- Circuit boards enter a machine through an opening in its side cover. A toothed belt runs close above, at up to 1.5 m/s. This part keeps a hand in the opening away from the belt.
- Datum: the cover's inner face (x = 0, inward positive) and the opening's top edge (z = 0).
- Opening: 375 mm long, 175 mm high. Only its front 65 mm have that height; the rest is 100 mm high, with its top at z -28.
- Belt: from x 13.5 to 53.5, underside at z 24; it runs along the whole side, to 268 mm past the opening's front end and 557 mm past its rear end.
- The corner pillars stand 374 mm past the opening's front end and 579 mm past its rear end.
- The machine's frame wall stands at x 57.
- The cover is 1.5 mm sheet steel, and the guard comes off with it.
- Load: 50 N from a hand pushing up.
- 400 a year.

The guard is a shelf between opening and belt. Its underside lies 2 mm above the opening and its top 21 mm below the belt. It reaches 52 mm inward and leaves 5 mm to the frame wall, too little for a finger.

It is 1310 mm long, and runs 365 mm past the opening's front end and 570 mm past its rear end. So it lies under the whole belt, and stops 9 mm short of the corner pillars. A guard of 640 mm, at least 130 mm past both ends of the opening, would be too short. The gap between cover and frame wall is 57 mm wide, so a hand, about 190 mm long, can turn into it and would touch the belt round that guard's end after about 150 mm.

One bend gives an 18 mm upright leg, which lies flat on the cover for stitch welds and stays just under the belt's level. The sheet is 1.5 mm DC01 like the cover, laser cut and folded, and both are powder coated together after welding. A 50 N push at the free edge, taken by 100 mm of its length, gives about 70 MPa at the bend.

The model, in CadQuery:

```python
"""Belt guard. Roofs the conveyor's opening on the left, where the toothed belt runs close above it.

Drawn where it sits in the machine: the cover's inner face is at x = -628.5, the opening's top edge at z = 950,
its front end at y = -290 and its rear end at y = 85.
"""

import cadquery as cq

HALF_W = 630  # side covers
SKIN = 1.5

x = SKIN - HALF_W
radius = 2 * SKIN  # outside of the fold

guard = (
    cq.Workplane("XZ")
    .moveTo(x, 970)
    .lineTo(x, 952 + radius)
    .tangentArcPoint((x + radius, 952), relative=False)
    .lineTo(x + 52, 952)
    .lineTo(x + 52, 952 + SKIN)
    .lineTo(x + radius, 952 + SKIN)
    .tangentArcPoint((x + SKIN, 952 + radius), relative=False)
    .lineTo(x + SKIN, 970)
    .close()
    .extrude(655, both=True)  # under the whole belt, so that no hand reaches round an end
)

result = guard
```
